Datum: middle of the lower deck's top face; x left, y back, z up.
- Closes the gap between two robot decks. A second piece, turned half a turn about z, completes the ring.
- Outer faces wanted at x = -128 and y = -240, with that corner cut off by 45.
- The upper deck's underside is at z = 81. Separate posts carry it; the nearest post faces are at x = ±108.
- M4 threads in the deck at (85, -229), (-50, -229), (-117, -120), (-117, 20) and (-117, 200). The deck is open inside |x| = 109 and |y| = 221, but for the scanner's corner and the one opposite, which are cut off by 34.
- A scanner stands at (-131.5, -241.5), turned 45 degrees. Its back reaches 32 from its centre, and it must see along both walls.
- Its two leads, supply and network, run straight back side by side at z = 20, plugs and all, through one split grommet for a 20 hole.
- Dust and knocks only. 60 a year.

Two equal halves close the ring with one drawing. Each is 2 mm 5052, cut by laser and folded: a side wall, a diagonal behind the scanner and an end wall.

The wall tops end at 80.5, half a millimetre under the upper deck, so the cover never carries its weight. The side wall also stops 0.5 short of the other half's end wall, which laps over it.

Along the foot I fold a 19 mm flange inward from each wall. It ends level with the deck's opening and carries the five 4.5 holes. The flange ends are mitred, so that they don't meet when the corners are folded. The feet are bent first, while the blank is still flat.

The diagonal lies 35.4 from the scanner's centre, 3.4 clear of its back. The 20 mm lead hole starts 10 above the deck, 6 above the end of the bend, so folding doesn't pull it out of round.

The part in CadQuery (millimetres):

```python
"""Waist. One half: an end wall, a scanner's corner and a side wall."""

import math
import cadquery as cq

SHEET, BEND = 2, 2  # every panel, and its inside radius
FRAME = 12  # the upper deck's frame, under its top sheet
Z_DECK = 260
Z_TOP = 355
Z_TOP_FRAME = Z_TOP - SHEET - FRAME
SEAM = 0.5  # between panels, and wherever a cut edge must stay clear
WAIST_X, WAIST_Y, WAIST_CORNER = 128, 240, 45
WAIST_FLANGE, WAIST_SCREWS = 19, [(85, 11 - WAIST_Y), (-50, 11 - WAIST_Y), (11 - WAIST_X, -120), (11 - WAIST_X, 20), (11 - WAIST_X, 200)]
SCANNER_AT = (-131.5, -241.5)
SCANNER_LEAD_Z = 20
GROMMET_HOLE = 20
CLEAR = {3: 3.4, 4: 4.5, 5: 5.5, 6: 6.6}
Z = cq.Vector(0, 0, 1)


def block(inset, z, height):
    """The space inside the waist's outer faces, moved in by inset, with its bends rounded."""
    x, y, end = inset - WAIST_X, inset - WAIST_Y, WAIST_Y - SHEET - SEAM
    shift = inset * math.tan(math.radians(22.5))
    points = [(x, end), (x, WAIST_CORNER - WAIST_Y + shift), (WAIST_CORNER - WAIST_X + shift, y), (WAIST_X, y), (WAIST_X, end)]
    return (
        cq.Workplane("XY", origin=(0, 0, z))
        .polyline(points)
        .close()
        .extrude(height)
        .edges("|Z and <(1,1,0)")
        .fillet(BEND + SHEET - inset)
    )


def flange(a, b, width, short=(3, 3), mitre=(0, 0)):
    """A flange folded to the left under the wall a to b. Its ends stop short and are mitred by so many degrees."""
    a, b = cq.Vector(*a, 0), cq.Vector(*b, 0)
    along, root = (b - a).normalized(), SHEET + BEND
    span, inward = (b - a).Length - sum(short), Z.cross(along)
    start = a + along * short[0]
    cuts = [(width - root) * math.tan(math.radians(m)) for m in mitre]
    plan = [(0, -1), (span, -1), (span, root), (span - cuts[1], width), (cuts[0], width), (0, root)]
    section = (
        cq.Workplane(cq.Plane(origin=start, xDir=inward, normal=along))
        .moveTo(0, root + 2)
        .lineTo(0, root)
        .tangentArcPoint((root, 0), relative=False)
        .lineTo(width, 0)
        .lineTo(width, SHEET)
        .lineTo(root, SHEET)
        .tangentArcPoint((SHEET, root), relative=False)
        .lineTo(SHEET, root + 2)
        .close()
        .extrude(span)
    )
    return section.intersect(
        cq.Workplane(cq.Plane(origin=start, xDir=along, normal=Z)).polyline(plan).close().extrude(10, both=True)
    )


DIAGONAL = cq.Vector(1, 1, 0).normalized()
WAIST_LEAD = cq.Vector(*SCANNER_AT, SCANNER_LEAD_Z) + DIAGONAL * ((WAIST_CORNER - WAIST_X - WAIST_Y - sum(SCANNER_AT)) / math.sqrt(2))  # straight behind the scanner

path = [(-WAIST_X, WAIST_Y - SHEET - SEAM), (-WAIST_X, WAIST_CORNER - WAIST_Y), (WAIST_CORNER - WAIST_X, -WAIST_Y), (WAIST_X, -WAIST_Y)]
root = SHEET + BEND
height = Z_TOP_FRAME - Z_DECK - root - SEAM
part = block(0, root, height).cut(block(SHEET, root, height))
for a, b, short, mitre in zip(path, path[1:], ((3, 2.5), (2.5, 2.5), (2.5, 5)), ((45, 25), (25, 25), (25, 45))):
    part = part.union(flange(a, b, WAIST_FLANGE, short, mitre))

screws = cq.Workplane("XY").pushPoints(WAIST_SCREWS).circle(CLEAR[4] / 2).extrude(SHEET)
grommet = cq.Workplane(cq.Plane(origin=WAIST_LEAD, xDir=Z, normal=DIAGONAL)).circle(GROMMET_HOLE / 2).extrude(SHEET + 1)

result = part.cut(screws).cut(grommet)
```
